This ring closes the lower end of a robot's wrist, round the turning tool flange. Distances run outward from the face of the last reducer's mounting flange, which is 79 mm across.

- Reducer body: 62 mm in diameter, up to 12 mm.
- Tool flange: 55 mm collar, from 13 to 19 mm, sealed by a 55 x 63 x 5 lip seal that ends level with the ring.
- Eight M3 screws on a 71 mm circle pass through ring and reducer into the wrist; their heads must not stand out.
- A slip ring begins at 32 mm. A pin with an M3 thread, 37 mm from the axis, keeps it from turning and must screw in here.
- A mark is needed for the joint's zero position.

Oily surroundings, IP54, visible and red. 1,000 a year.

The seal must run true to the tool flange, so I let the reducer's own body centre it. The ring's 62 mm bore slips over that body, and the 63 mm seal seat follows on the same axis, with a small step as its floor. Turning from 6061 suits this; holes and paint come after.

At 18 mm high the ring ends just short of the collar's end and leaves 14 mm to the slip ring. Its outside is 80 mm, reduced to a 77 mm neck next to the reducer.

Screw heads sink 3.5 mm into counterbores. These leave about 1 mm of wall toward the seal seat, which is tight but carries only the light press fit of the seal. The pin's thread is blind and 7.5 mm deep, midway between two screws. Opposite it, a notch 3 mm wide and 0.8 mm deep marks zero.

The part in CadQuery (millimetres):

```python
"""Seal ring. The origin is the wrist's centre: the face of the reducer's flange lies at z = -99, and outward is -z."""

import cadquery as cq

R6_FLANGE = 8
R6_BODY = 62
R6_CASE_BOLTS = (71, 8, 22.5)  # circle, count, start angle
WRIST_NOSE_D = 80
R6_SEAT = -91
SEAL_RING_END = -117
J6_SEAL = (55, 63, 5)
TORQUE_PIN_D, TORQUE_PIN_CORE = 3, 2.5
TORQUE_PIN_DEPTH, TORQUE_PIN_DRILLED = 7.5, 8.5
TORQUE_PIN_AT = (0, 37)
RING_NECK = (77, 4, 2)
BOLT_CLEAR = 3.4
BOLT_SEAT = (6, 3.5)  # counterbore: diameter, depth
NOTCH_WIDE, NOTCH_DEEP, NOTCH_LONG = 3, 0.8, 8
EDGE_BREAK = 0.3

RING_TOP = R6_SEAT - R6_FLANGE
SEAL_FLOOR = SEAL_RING_END + J6_SEAL[2]

cap = (
    cq.Workplane("XZ")
    .polyline([
        (WRIST_NOSE_D / 2, SEAL_RING_END),
        (WRIST_NOSE_D / 2, RING_TOP - sum(RING_NECK[1:])),
        (RING_NECK[0] / 2, RING_TOP - RING_NECK[1]),
        (RING_NECK[0] / 2, RING_TOP),
        (R6_BODY / 2, RING_TOP),
        (R6_BODY / 2, SEAL_FLOOR),
        (J6_SEAL[1] / 2, SEAL_FLOOR),
        (J6_SEAL[1] / 2, SEAL_RING_END),
    ])
    .close()
    .revolve(360, (0, 0, 0), (0, 1, 0))
    .faces("<Z or >Z").edges().chamfer(EDGE_BREAK)
)

# reducer bolts
circle, count, start = R6_CASE_BOLTS
cap = (
    cap.faces("<Z").workplane(origin=(0, 0, SEAL_RING_END))
    .polarArray(circle / 2, start, 360, count)
    .cboreHole(BOLT_CLEAR, *BOLT_SEAT)
)

# J6 mark, running out over the edge
notch = (
    cq.Workplane("XY", origin=(0, 4 - WRIST_NOSE_D / 2 - NOTCH_LONG / 2, SEAL_RING_END))
    .slot2D(NOTCH_LONG + NOTCH_WIDE, NOTCH_WIDE, 90)
    .extrude(NOTCH_DEEP)
)

# torque pin: tapped blind hole with a drill point
torque_pin = (
    cq.Workplane("XZ", origin=(*TORQUE_PIN_AT, SEAL_RING_END))
    .polyline([
        (0, 0),
        (TORQUE_PIN_D / 2, 0),
        (TORQUE_PIN_D / 2, TORQUE_PIN_DEPTH),
        (TORQUE_PIN_CORE / 2, TORQUE_PIN_DEPTH),
        (TORQUE_PIN_CORE / 2, TORQUE_PIN_DRILLED),
        (0, TORQUE_PIN_DRILLED + 0.3 * TORQUE_PIN_CORE),
    ])
    .close()
    .revolve(360, (0, 0, 0), (0, 1, 0))
)

result = cap.cut(notch).cut(torque_pin)
```
